Under the clear lid of our boat's computer box we need a platform for two units, in full sun. Two a year.

Coordinates are from the box's centre, x aft and y to starboard. Four M3 posts, 5.5 mm across, end level at x ±45, y −38 and 16. The control board is 76 × 50 mm, centred at x 0, y −33, with 3.2 mm holes 68 × 42 apart; its soldered pins need 6 mm of air below. The autopilot, 70 × 44 mm and 38 g, is taped down flat at x 0, y 30.

You have x ±62 and y −75 to 54. A computer stands upright beyond y 54, and its plugs and their leads come up through your level at x above 42 and y above 28. Keep clear of them. The boat rocks, but nothing here is heavy.

Sun through a clear lid makes this a warm place, so I print it in ASA, which stands heat and ultraviolet light, and in a pale colour.

The plate is 108 × 114 mm and 2.5 thick, from y −62 to 52, which leaves 2 mm to the computer. One corner is cut away by 14 × 26 mm, from x 40 and y 26 outward, so the plugs and their leads pass. The autopilot ends at x 35 and still lies fully on the plate.

Four bosses, 7 mm across and 6 high, lift the control board for its pins. They have 2.3 mm holes for thread-forming screws. The holes run on through the plate, 8.5 mm in all, so a 2.9 × 9.5 screw fits with the board under its head. Four 3.4 mm holes take the posts' screws.

All raised features are on one side, so it prints flat without support, in a closed chamber so that the ASA doesn't warp.

CAD program (FreeCAD, mm):

```python
"""Shelf."""

import FreeCAD as App
import Part
from FreeCAD import Vector

m3_clear = 3.4
pilot_29 = 2.3
shelf_size = (108, 114, 2.5)
shelf_y = -5
shelf_notch = (14, 26)
shelf_posts = [(i * 45, y) for i in (-1, 1) for y in (-38, 16)]
control_board, control_at, control_boss = (76, 50), (0, -33), 6
control_holes = [(i * (control_board[0] / 2 - 4), j * (control_board[1] / 2 - 4)) for i in (-1, 1) for j in (-1, 1)]


def slab(length, width, z0, z1, r, at=(0, 0)):
    box = Part.makeBox(length, width, z1 - z0, Vector(at[0] - length / 2, at[1] - width / 2, z0))
    uprights = [e for e in box.Edges if abs(e.Vertexes[0].Z - e.Vertexes[1].Z) > 1e-6]
    return box.makeFillet(r, uprights)


def disc(d, z0, z1, at=((0, 0),)):
    return [Part.makeCylinder(d / 2, z1 - z0, Vector(x, y, z0)) for x, y in at]


length, width, t = shelf_size
bosses = [(control_at[0] + x, control_at[1] + y) for x, y in control_holes]

shelf = slab(length, width, 0, t, 6, (0, shelf_y))
shelf = shelf.cut(slab(2 * shelf_notch[0], 2 * shelf_notch[1], 0, t, 4, (length / 2, shelf_y + width / 2)))
shelf = shelf.fuse(disc(7, t, t + control_boss, bosses)).removeSplitter()
shelf = shelf.cut(disc(pilot_29, 0, t + control_boss, bosses))
shelf = shelf.cut(disc(m3_clear, 0, t, shelf_posts))

result = shelf.removeSplitter()
Part.show(result)
```
